A sewn blank book is built from sections of four folded sheets. This one wraps round the other three and gives four pages for ink and pencil. Measure from the centre of the fold, at mid-height.
- The three sheets inside it have an outside radius of 0.72 mm at the fold. They are 244 mm high, and their leaves end 232.35 mm from the fold's centre; all four must come level.
- The finished section may be at most 2 mm thick at the fold.
- A 0.35 mm thread passes through the fold on both sides of each 1.5 mm cord. The cords cross at ±5, ±48.5, ±58.5 and ±102 mm. It also passes once at each end, at ±112.5 mm.
- Each cord can pull with 5 N, shared with the sheets inside.
- The pages must not yellow over decades in a house.
- Yearly need: 500.

The 2 mm limit leaves 0.28 mm for each leaf outside the 0.72 mm radius. I use acid-free and lignin-free drawing paper of 0.18 mm, as lignin yellows even without acid, close to a light card, which brings the section to 1.8 mm and should be heavy enough for ink on both sides.

Wrapping round the others uses up length. The flat sheet must be 2 x 232.35 mm plus the half circle at mid-thickness, π x 0.81 mm, or 467.2 mm in all, for its edges to come level with the inner leaves.

The fold has eighteen holes of 0.6 mm, which pass the 0.35 mm thread easily. Each pair sits 0.925 mm either side of its cord's centre, so that the thread comes out just where it starts round the cord. That leaves 1.25 mm of paper between the two holes; its strength is to be tested.

Sheets are cut flat, then pierced and creased along the same straightedge, so the holes fall on the crease, and folded over a former. Five hundred a year don't pay for a die.

The model, in FreeCAD:

```python
"""Outer sheet."""

import FreeCAD as App
import Part
from FreeCAD import Vector

HEIGHT = 250
WIDTH = 240
BOWS, SPAN, BOW_GAP = 4, 43.5, 10
SHEETS = 4
PAPER = 0.18  # drawing paper
FOLD_R = PAPER  # inside the inner sheet, where the thread lies; a crease
OVERHANG = 3  # of the covers, at head and tail
FORE_OVERHANG = 4
FOLD_HOLE = 0.6  # one each side of a cord
CORD = 1.5  # braid, which lies a little wider where it is drawn tight; round throughout
THREAD = 0.35
KETTLE_END = 12.5  # from the covers' head and tail to the last holes
HEEL = 2  # from a shut cover's spine edge to the middle of the cords
BOW_Y = [(i - (BOWS - 1) / 2) * (SPAN + BOW_GAP) for i in range(BOWS)]
ROWS = [y + side * SPAN / 2 for y in BOW_Y for side in (-1, 1)]
KETTLE_ROWS = [side * (HEIGHT / 2 - KETTLE_END) for side in (-1, 1)]
OUTER_R = FOLD_R + (SHEETS - 1) * PAPER
HALF = FOLD_R + SHEETS * PAPER  # half a section's thickness at its fold
SETBACK = HEEL + CORD / 2 + HALF  # from the covers' spine edge to the centres of the folds
PAGE_H, PAGE_W = HEIGHT - 2 * OVERHANG, WIDTH - SETBACK - FORE_OVERHANG
STITCH = (CORD + THREAD) / 2
FOLD_HOLES = sorted([y + side * STITCH for y in ROWS for side in (-1, 1)] + KETTLE_ROWS)
inside_r = OUTER_R
outside_r = inside_r + PAPER

# The leaves fall together beyond the thread, and the book shuts as a wedge of half a degree; drawn parallel
z0 = -PAGE_H / 2
outline = [
    Part.LineSegment(Vector(-outside_r, PAGE_W, z0), Vector(-outside_r, 0, z0)),
    Part.Arc(Vector(-outside_r, 0, z0), Vector(0, -outside_r, z0), Vector(outside_r, 0, z0)),
    Part.LineSegment(Vector(outside_r, 0, z0), Vector(outside_r, PAGE_W, z0)),
    Part.LineSegment(Vector(outside_r, PAGE_W, z0), Vector(inside_r, PAGE_W, z0)),
    Part.LineSegment(Vector(inside_r, PAGE_W, z0), Vector(inside_r, 0, z0)),
    Part.Arc(Vector(inside_r, 0, z0), Vector(0, -inside_r, z0), Vector(-inside_r, 0, z0)),
    Part.LineSegment(Vector(-inside_r, 0, z0), Vector(-inside_r, PAGE_W, z0)),
    Part.LineSegment(Vector(-inside_r, PAGE_W, z0), Vector(-outside_r, PAGE_W, z0)),
]
wire = Part.Wire([curve.toShape() for curve in outline])
sheet = Part.Face(wire).extrude(Vector(0, 0, PAGE_H))
holes = [
    Part.makeCylinder(FOLD_HOLE / 2, 2 * HALF, Vector(0, 0, z), Vector(0, -1, 0))
    for z in FOLD_HOLES
]

result = sheet.cut(holes)
Part.show(result)
```
